A belt-driven knee joint needs a holder for its frameless motor, and the holder must also set the belt's tension. Datum: the motor's axis, z = 0 on the housing's ledges, −x toward the driven pulley.

- Ledges with M3 threads at x −38 and −27, y ±23. Below them is a pocket that leaves a 59 mm circle free at every setting.
- The motor must move 1.5 mm toward the driven pulley for fitting the belt and 1 mm away for tightening.
- Stator 50 diameter, z −19 to −5, to be bonded. Its end faces have a bare rim 1.6 wide; the windings stand 4 mm beyond each.
- Shaft bearing 16 outside, z 0 to 5. The pulley's lower flange begins at z 6.3; its boss, 10.4 across, reaches down to the bearing at z 5.
- Lid: 58 diameter, meets the carrier at z −25.5, four M2 screws on a 54 circle at 45°. It holds the shaft's other bearing, and its spigot, 50 diameter and 1.5 high, centres it in the carrier.
- On top: M2.5 threads at (±20, 0), M3 at (0, ±22).
- Motor leads leave on the −x side at z −3, in a 5 mm bush.
- Belt pull about 100 N at peak; the windings' heat must get out.
- 200 a year.

Stator and bearing have to share an axis to keep the rotor's air gap even, so one milled piece of 6061 holds both. It also conducts the windings' heat.

The stator slides into a 50.05 mm bore up to a shoulder 0.6 mm wide, which touches only the bare rim. The top is a 6 mm deck ending at z 6, just under the pulley. It holds the bearing and the threads, and four curved vents let warm air out.

Two ears reach toward the driven pulley and lie on the ledges. Their four slots are 3.4 mm wide and 5.9 long: a clearance hole plus the 2.5 mm of travel.

Round the stator the outside is waisted to 54 mm, a wall of 2 mm, to save weight. M2 threads won't fit in that wall, so four ribs swell out to the full 58 mm where the lid's screws go.

The part in CadQuery (millimetres):

```python
"""Motor carrier. Holds the stator, and slides in four slots to tighten the belt. The lid is screwed to its four ribs.
Z is 57.5 on the housing's ledges, where the brief has 0."""

import math
import cadquery as cq

DECK_U = 63.5  # top of the carrier
BEARING_U = 57.5
BELT_TRAVEL = (-1.5, 1)  # of a motor carrier: in to slip belt and pulleys on, out to tighten the longest belt
ENCODER_POSTS = [(-20, 0), (20, 0)]
CAP_POSTS = [(0, 22), (0, -22)]
CAN_D = 58
CAN_U = 32
LID_PCD = 54
STATOR_U = 38.5
LEADS_U = 54.5
CAN_WAIST_D, CAN_WAIST_U = 54, 51
CARRIER_VENT = (12.6, 17.5, 11)  # width, radius, half angle
CARRIER_SCREWS = [(x, y) for x in (-38, -27) for y in (-23, 23)]
CLEAR = {2: 2.4, 2.5: 2.9, 3: 3.4, 4: 4.5, 5: 5.5, 6: 6.6}  # ISO 273
PITCH = {2: 0.4, 2.5: 0.45, 3: 0.5, 4: 0.7, 5: 0.8, 6: 1, 10: 1.5}
LEAD_IN = 0.4
MOTOR_OD = 50  # stator's outer diameter
MOTOR_STACK = 14  # length of the lamination stack
STATOR_TOP = STATOR_U + MOTOR_STACK
DECK = DECK_U - BEARING_U  # thickness of the deck


def polar(r, angle, about=(0, 0)):
    return about[0] + r * math.cos(math.radians(angle)), about[1] + r * math.sin(math.radians(angle))


def bolt_circle(pcd, count, first=0, about=(0, 0)):
    return [polar(pcd / 2, first + 360 * k / count, about) for k in range(count)]


def bored(*profile):
    """A stepped hole of (diameter, z)."""
    ends = [(0, p[1]) for p in (profile[-1], profile[0]) if p[0]]
    points = [(d / 2, z) for d, z in (*profile, *ends)]
    return cq.Workplane("XZ").polyline(points).close().revolve(360, (0, 0, 0), (0, 1, 0))


def tapped(d, z, depth):
    """A blind thread up from the face at z. The tap drill runs on past the thread."""
    core = round(d - PITCH[d], 2)
    end = z + depth + 2 * PITCH[d]
    return bored((d, z), (d, z + depth), (core, z + depth), (core, end), (0, end + core / 2 * math.tan(math.radians(20))))


def arc_slot(width, r, half, z, height):
    inner, outer = r - width / 2, r + width / 2
    return (
        cq.Workplane("XY", origin=(0, 0, z))
        .moveTo(*polar(outer, -half))
        .threePointArc(polar(outer, 0), polar(outer, half))
        .threePointArc(polar(width / 2, half + 90, polar(r, half)), polar(inner, half))
        .threePointArc(polar(inner, 0), polar(inner, -half))
        .threePointArc(polar(width / 2, -half - 90, polar(r, -half)), polar(outer, -half))
        .close()
        .extrude(height)
    )


def at_rib_root(edge):
    c = edge.Center()
    return abs(math.hypot(c.x, c.y) - CAN_WAIST_D / 2) < 0.01 and abs(c.y) > 1


# waist, with a rib for each screw of the lid
ribs = (
    cq.Workplane("XY", origin=(0, 0, CAN_U))
    .polarArray(LID_PCD / 2, 45, 360, 4)
    .circle((CAN_D - LID_PCD) / 2)
    .extrude(CAN_WAIST_U - CAN_U)
)
waist = (
    cq.Workplane("XY", origin=(0, 0, CAN_U))
    .circle(CAN_WAIST_D / 2)
    .extrude(CAN_WAIST_U - CAN_U)
    .union(ribs)
    .edges("|Z")
    .filter(at_rib_root)
    .fillet(6.5)
)

can = cq.Workplane("XY", origin=(0, 0, CAN_WAIST_U)).circle(CAN_D / 2).extrude(BEARING_U - CAN_WAIST_U)

# deck, with two ears for the slots
deck = (
    cq.Workplane("XY", origin=(0, 0, BEARING_U))
    .moveTo(0, -CAN_D / 2)
    .threePointArc((CAN_D / 2, 0), (0, CAN_D / 2))
    .lineTo(-20, CAN_D / 2)
    .lineTo(-42.5, 26.5)
    .lineTo(-42.5, 18)
    .lineTo(-30, 18)
    .lineTo(-30, -18)
    .lineTo(-42.5, -18)
    .lineTo(-42.5, -26.5)
    .lineTo(-20, -CAN_D / 2)
    .close()
    .extrude(DECK)
)
for x, r in ((-20, 10), (-42.5, 2), (-30, 7)):
    deck = deck.edges("|Z").filter(lambda e: abs(e.Center().x - x) < 0.01).fillet(r)

carrier = waist.union(can).union(deck)

# seat of the stator
carrier = carrier.cut(
    bored(
        (MOTOR_OD + 0.05 + 2 * LEAD_IN, CAN_U),
        (MOTOR_OD + 0.05, CAN_U + LEAD_IN),
        (MOTOR_OD + 0.05, STATOR_TOP),
        (MOTOR_OD - 1.2, STATOR_TOP),
        (MOTOR_OD - 1.2, BEARING_U),
    )
)

# seat of a 688 bearing, and the threads for the encoder posts
carrier = carrier.cut(
    bored(
        (16 + 2 * LEAD_IN, BEARING_U),
        (16, BEARING_U + LEAD_IN),
        (16, BEARING_U + 5),
        (13.5, BEARING_U + 5),
        (13.5, DECK_U),
    )
)
carrier = carrier.cut(
    cq.Workplane("XY", origin=(0, 0, BEARING_U)).pushPoints(ENCODER_POSTS).circle(2.5 / 2).extrude(DECK)
)

# cap posts and vents
carrier = carrier.cut(
    cq.Workplane("XY", origin=(0, 0, BEARING_U)).pushPoints(CAP_POSTS).circle(3 / 2).extrude(DECK)
)
vent = arc_slot(*CARRIER_VENT, BEARING_U, DECK)
for angle in range(45, 360, 90):
    carrier = carrier.cut(vent.rotate((0, 0, 0), (0, 0, 1), angle))

# slots in which the carrier slides
travel = BELT_TRAVEL[1] - BELT_TRAVEL[0]
middle = -sum(BELT_TRAVEL) / 2
carrier = carrier.cut(
    cq.Workplane("XY", origin=(0, 0, BEARING_U))
    .pushPoints([(x + middle, y) for x, y in CARRIER_SCREWS])
    .slot2D(travel + CLEAR[3], CLEAR[3])
    .extrude(DECK)
)

# threads for the lid
thread = tapped(2, CAN_U, 6)
for x, y in bolt_circle(LID_PCD, 4, 45):
    carrier = carrier.cut(thread.translate((x, y, 0)))

# way out for the leads
carrier = carrier.cut(
    cq.Workplane("YZ", origin=(-CAN_D / 2 - 1, 0, 0))
    .center(0, LEADS_U)
    .circle(5 / 2)
    .extrude((CAN_D - MOTOR_OD) / 2 + 3)
)

result = carrier
```
